Steel must not hit steel when a piston reaches the end of its stroke. We want a small cushion on the tip of the M8x1 stop screw, 6,000 a year.

The screw's tip is a flat 6.8 mm across. In its centre is a hole 3 mm in diameter and 3 mm deep, widened to 3.8 mm from a depth of 1.5 mm. The cushion is pushed in by hand and must stay there. Screw and cushion are then fitted together through a threaded hole with a 7 mm core.

The piston's flat face arrives with 5 mJ and then rests on the cushion with up to 353 N. It should give little, because every 0.1 mm moves the table's end position by one degree. Surroundings: dry air changing between zero and 1 MPa, a trace of grease, 5 to 50 °C.

Little give under a high resting load calls for a hard elastomer: polyurethane of 95 Shore A, compression moulded.

The pad is 6.4 mm in diameter, so it passes the 7 mm core and is fully backed by the screw's tip. Inside its rounded edge 353 N rests on 25 mm², which is 14 MPa. A thickness of 2 mm is a compromise between cushioning and a firm end position; the give is to be tested.

The 3 mm stem widens to a 3.7 mm barb at 1.5 mm, where the hole's undercut begins, then tapers back to 3 mm to lead in. The barb can strip out of the mould, which parts at the shoulder.

A 1.3 mm hole runs right through, so that no air is shut in behind the stem as the pressure changes. It also lets the barb squeeze inward on its way in.

The part in build123d (millimetres):

```python
"""Bumper. The shoulder is z = 0. The vent keeps air from being shut in behind it."""

from build123d import *

PAD_D, PAD_T, PAD_R, PAD_VENT_D = 6.4, 2, 0.3, 1.3  # the piston lands and rests on this pad; it passes the threaded hole's 7 mm core
STEM_D = 3
STEM_L = 3
BARB_D = 3.7
BARB_Z = 1.5
UP, DOWN = (Align.CENTER, Align.CENTER, Align.MIN), (Align.CENTER, Align.CENTER, Align.MAX)


def rim(part, d, at, axis="Z"):
    """The round edges of diameter d at a place along an axis."""
    return [e for e in part.edges().filter_by(GeomType.CIRCLE)
            if abs(2 * e.radius - d) < 0.01 and abs(getattr(e.arc_center, axis) - at) < 0.01]


with BuildPart() as bumper:
    Cylinder(PAD_D / 2, PAD_T, align=DOWN)
    fillet(rim(bumper, PAD_D, -PAD_T), PAD_R)
    Cylinder(STEM_D / 2, BARB_Z, align=UP)
    with Locations((0, 0, BARB_Z)):
        Cone(BARB_D / 2, STEM_D / 2, STEM_L - BARB_Z, align=UP)
    Hole(PAD_VENT_D / 2)

result = bumper.part
```
